A drone's battery slides into a bay in the top of its blown HDPE tank, and needs a guide there that holds it down. Origin: middle of the pack's front lower edge, y inward, z up.

The pack is 127 mm wide, 250 long and weighs 4.3 kg. A groove 2.8 mm deep runs along each side from z = 3.7 to 7.2. The bay is 139 mm wide and 264 deep, with its floor at z = -3.4. A drain, 18 mm wide and 9 deep, runs down its middle at full width to y = 80. No screw may pierce the tank.

A separate plastic latch stops the pack in front. Its root, 14 mm wide and 3 thick, ends at y = 70 with its top at z = -0.2, and has M3 screws at y = 52 and 64. Allow for 10 g, 420 N, upward or forward. Users push the pack in half blind, with wet gloves. 10,000 a year.

With screws ruled out, the tray is welded, so it is HDPE like the tank. Two ribs underneath, 3 mm wide and 238 long, melt on to the bay's floor. Over their 1,430 mm², 420 N is 0.3 MPa. But a lifted pack pulls 8.4 mm outside the ribs' middles, which also bends the welds: 210 N a side × 8.4 mm, over a rib's section modulus of 357 mm³, adds 4.9 MPa. The peak of 5.2 MPa is about a fifth of HDPE's yield stress of 25 MPa, so the welds hold.

The walls are 12 mm high and leave the pack 0.5 mm a side. Over the first 20 mm they flare by up to 3.4 mm, which leads in a pack that comes crooked. Eight lips reach into its grooves, each 44 mm long and 2.4 thick, with pointed ends that don't catch. Lifted at 10 g, the pack puts about 53 N on each.

Each lip's underside is formed through a window in the floor, so the mould needs no slides. Four larger openings save plastic and let water through. The latch's bed hangs in the drain, with two bosses for heat-set inserts, so the pack slides over it freely. The rear wall is the stop.

The part in CadQuery (millimetres):

```python
"""Battery tray. y = 0 is the battery's face; z = 0 is the tray's underside, 2.4 mm below the brief's origin. Flared walls lead the pack in and pointed lips hold it down. Its two ribs are hot-plate welded to the bay's floor."""

import cadquery as cq

DRAFT = 1
FINE_DRAFT = 0.6
DRAIN_R = 9
BATTERY_SIZE = (127, 250, 58)
TRAY_T = 2.4
TRAY_PLAY = 0.5
TRAY_H = 12
TRAY_LIPS, TRAY_LIP_L, TRAY_LIP_Z, TRAY_FLARE, WELD_RIB = (48, 105, 162, 219), 44, 6.4, (3.4, 20), (54, 3, 1)
LATCH_L = 42
LATCH_W = 14
LATCH_T = 3
LATCH_TOP = TRAY_T - 0.2
LATCH_SCREWS = (52, 64)
LATCH_END = 70
LATCH_BOSS = 8


def block(x0, x1, y0, y1, z=0):
    """A rectangle at height z, ready to extrude."""
    return cq.Workplane("XY", origin=((x0 + x1) / 2, (y0 + y1) / 2, z)).rect(abs(x1 - x0), y1 - y0)


def lip_cores(high=TRAY_LIP_Z):
    """The rooms under the tray's lips, which open through its floor."""
    half = BATTERY_SIZE[0] / 2 + TRAY_PLAY
    near, far = half - 4, half + 0.13
    return (
        cq.Workplane("XY")
        .pushPoints([(way * (near + far) / 2, y) for y in TRAY_LIPS for way in (1, -1)])
        .rect(far - near, TRAY_LIP_L + 2)
        .extrude(high, taper=FINE_DRAFT)
    )


def tray_plan(grow, z, front):
    """The room for the pack, flared at its mouth; with grow, the tray's outside."""
    half, (flare, deep) = BATTERY_SIZE[0] / 2 + TRAY_PLAY + grow, TRAY_FLARE
    wide = flare * (1 - front / deep) - grow / 3
    side = [(half + wide, front), (half, deep), (half, BATTERY_SIZE[1] + 0.1 + grow)]
    return cq.Workplane("XY", origin=(0, 0, z)).polyline(side + [(-x, y) for x, y in side[::-1]]).close()


def latch_boss(d, end_d, y):
    """A cone that hangs from the latch's bed at one of its screws."""
    return cq.Solid.makeCone(d / 2, end_d / 2, LATCH_BOSS, cq.Vector(0, y, LATCH_TOP - LATCH_T), cq.Vector(0, 0, -1))


half, (rib_x, rib_w, rib_h), bed = BATTERY_SIZE[0] / 2 + TRAY_PLAY, WELD_RIB, LATCH_TOP - LATCH_T

tray = tray_plan(TRAY_T, 0, 0).extrude(TRAY_H, taper=FINE_DRAFT)
tray = tray.cut(tray_plan(0, TRAY_T, -2).extrude(TRAY_H, taper=-FINE_DRAFT))

for way in (1, -1):
    for y in TRAY_LIPS:
        near, far, top = y - TRAY_LIP_L / 2, y + TRAY_LIP_L / 2, TRAY_LIP_Z + TRAY_T
        lip_plan = (
            cq.Workplane("XY")
            .polyline([(way * (half + 1), near - 2), (way * (half - 2.8), near + 6), (way * (half - 2.8), far - 6), (way * (half + 1), far + 2)])
            .close()
            .extrude(TRAY_H)
        )
        lip = (
            cq.Workplane("YZ")
            .polyline([
                (near, TRAY_LIP_Z + 0.9), (near + 5, TRAY_LIP_Z), (far - 5, TRAY_LIP_Z), (far, TRAY_LIP_Z + 0.9),
                (far, top - 0.9), (far - 5, top), (near + 5, top), (near, top - 0.9),
            ])
            .close()
            .extrude(way * (half + 1))
            .intersect(lip_plan)
        )
        tray = tray.union(lip)
    tray = tray.union(block(way * (rib_x - rib_w / 2), way * (rib_x + rib_w / 2), 8, BATTERY_SIZE[1] - 4).extrude(-rib_h))
    for y0, y1, inner in ((14, 117, 17), (133, 234, 8)):
        tray = tray.cut(block(way * inner, way * 48, y0, y1).extrude(TRAY_T).edges("|Z").fillet(8))

tray = tray.cut(lip_cores())

# the latch's saddle hangs in the bay's drain
tray = tray.union(block(0.2 - DRAIN_R, DRAIN_R - 0.2, LATCH_L, LATCH_END + 2).extrude(bed - TRAY_T, taper=DRAFT))
for y in LATCH_SCREWS:
    tray = tray.union(cq.Workplane(obj=latch_boss(8, 7.6, y)))

# the room for the latch and its two inserts, from above
tray = tray.cut(block(-LATCH_W / 2 - 0.3, LATCH_W / 2 + 0.3, -1, LATCH_END + 0.3, bed).extrude(LATCH_T + 1, taper=-DRAFT))
for y in LATCH_SCREWS:
    tray = tray.cut(cq.Workplane(obj=latch_boss(4.02, 3.88, y)))

result = tray
```
